- Carries the swivelling right front caster of a wheelchair on its frame.
- Datum: the axis of the frame's sleeve, level and across the chair, and the sleeve's outer face.
- The sleeve has a 26 mm bore, 34 mm long, and can be pinched. Two 6 mm pins cross it 7 and 21 mm inward of the face, leaning 30 degrees rearward from vertical.
- The caster turns on an upright M12 bolt from below. Its axis is 15 mm outboard of the face and 3 mm ahead of the sleeve's axis.
- The bolt clamps the bearings' inner rings, through a washer, against a face 15 mm below the sleeve's axis. It reaches 16 mm past that face.
- Loads: 500 N upward along the bolt, or 500 N from a kerb, 122 mm below the sleeve's axis.
- Street dirt and rain. 100 a year.

The level sleeve and the upright bolt meet at a right angle, so the part is a block with a spigot on its side, milled in one piece from 6061-T6.

The spigot is 25.95 mm in diameter, so that it slides in before the sleeve is pinched, and 28 mm long, which takes in both cross pins. A 12 mm bore lightens it and leaves a 7 mm wall. A kerb twists it by 500 × 0.122 = 61 N m, which the pins carry at 1,170 N per bearing place.

The block is 32 mm wide, 30 mm deep and 30 mm high, and is shifted 3 mm forward to centre on the bolt. Its M12 thread is 19 mm deep, more than the bolt's 16 mm, so the bolt can't bottom before it clamps the bearings. The tap drill's run still leaves over 6 mm of metal above. The upper edges are rounded to 12 mm.

The part in build123d (millimetres):

```python
"""Right stem housing. The origin is on the sleeve's axis at its outer face; X points down, Y rearward, Z inward along the sleeve."""

import math
from build123d import *

def sin(angle):
    return math.sin(math.radians(angle))


def cos(angle):
    return math.cos(math.radians(angle))


def step(point, length, angle):
    return (point[0] + length * cos(angle), point[1] + length * sin(angle))


AXLE_Z = 678
FRAME_D = 32
CASTER_SLEEVE, HOUSING = (180, 214, 26), (32, 30, 28)
SLIT_ANGLE = 60
FORK_AXLE = (15, -105)
STEM_D = 12
STEM_WASHER_T = 2
CASTER_D = 125
CAMBER = 4
WHEEL_AT = 67
CROSS_PIN_D = 6
TYRE_R = 292
TYRE_D = 25.4
LIFT = AXLE_Z + WHEEL_AT * sin(CAMBER) - TYRE_R * cos(CAMBER) - TYRE_D / 2  # the chair is drawn lifted, with its tyres and casters this far off the floor, 379
CASTER = (-405, 229, LIFT + CASTER_D / 2 - FORK_AXLE[1])  # top of the fork
SOCKET_AT = (-402, CASTER[2] + 17)
PITCH = {3: 0.5, 4: 0.7, 5: 0.8, 6: 1, 8: 1.25, 10: 1.5, 12: 1.75}
X = Vector(1, 0, 0)
Z = Vector(0, 0, 1)


def outline(corners):
    """A flat face through corners (x, y) or (x, y, radius)."""
    points, ends = [Vector(c[0], c[1]) for c in corners], []
    for k, corner in enumerate(corners):
        p, r = points[k], corner[2] if len(corner) > 2 else 0
        a, b = (points[k - 1] - p).normalized(), (points[(k + 1) % len(points)] - p).normalized()
        half = math.acos(max(-1, min(1, a.dot(b)))) / 2
        t = r / math.tan(half)
        ends.append((p + a * t, p + (a + b).normalized() * (r / math.sin(half) - r) if r else None, p + b * t))
    edges = []
    for k, (start, middle, end) in enumerate(ends):
        if middle is not None:
            edges.append(Edge.make_three_point_arc(start, middle, end))
        if (ends[(k + 1) % len(ends)][0] - end).length > 1e-6:
            edges.append(Edge.make_line(end, ends[(k + 1) % len(ends)][0]))
    face = Face(Wire(edges))
    return face if face.normal_at().Z > 0 else -face


def pad(face, start, end, plane=Plane.XY, mode=Mode.ADD):
    """Extrudes a sketch from start to end along its plane's normal."""
    extrude(plane.offset(start) * face, end - start, dir=plane.z_dir, mode=mode)


def bore(at, along, d, depth, mode=Mode.SUBTRACT):
    add(Solid.make_cylinder(d / 2, depth, Plane(Vector(at), z_dir=along)), mode=mode)


def boss(at, along, d, length):
    bore(at, along, d, length, Mode.ADD)


def tapped(at, along, d, depth):
    """A blind thread, and the tap drill's run beyond it."""
    bore(at, along, d, depth)
    bore(at, along, d - PITCH[d], depth + 2.5 * PITCH[d])


SLEEVE_PINS, HOUSING_SPIGOT, SPIGOT_BORE, STEM_THREAD = (7, 21), 28, 12, 19


def pin_way(side):
    return Vector(*step((0, 0), 1, side * SLIT_ANGLE + 90))


side = 1

w, depth, h = HOUSING
low, stem = SOCKET_AT[1] - CASTER[2] - STEM_WASHER_T, side * (CASTER[0] - SOCKET_AT[0])
with BuildPart() as housing:
    pad(outline([(low, -w / 2 + stem, 2), (low, w / 2 + stem, 2), (low - h - 2, w / 2 + stem, 12), (low - h - 2, -w / 2 + stem, 12)]), -depth, 0)
    boss((0, 0, 0), Z, CASTER_SLEEVE[2] - 0.05, HOUSING_SPIGOT)
    tapped((low, stem, CASTER_SLEEVE[1] - CASTER[1]), -X, STEM_D, STEM_THREAD)
    bore((0, 0, 0), Z, SPIGOT_BORE, HOUSING_SPIGOT)
    for z in SLEEVE_PINS:
        bore(Z * z - pin_way(side) * FRAME_D, pin_way(side), CROSS_PIN_D, 2 * FRAME_D)

result = housing.part
```
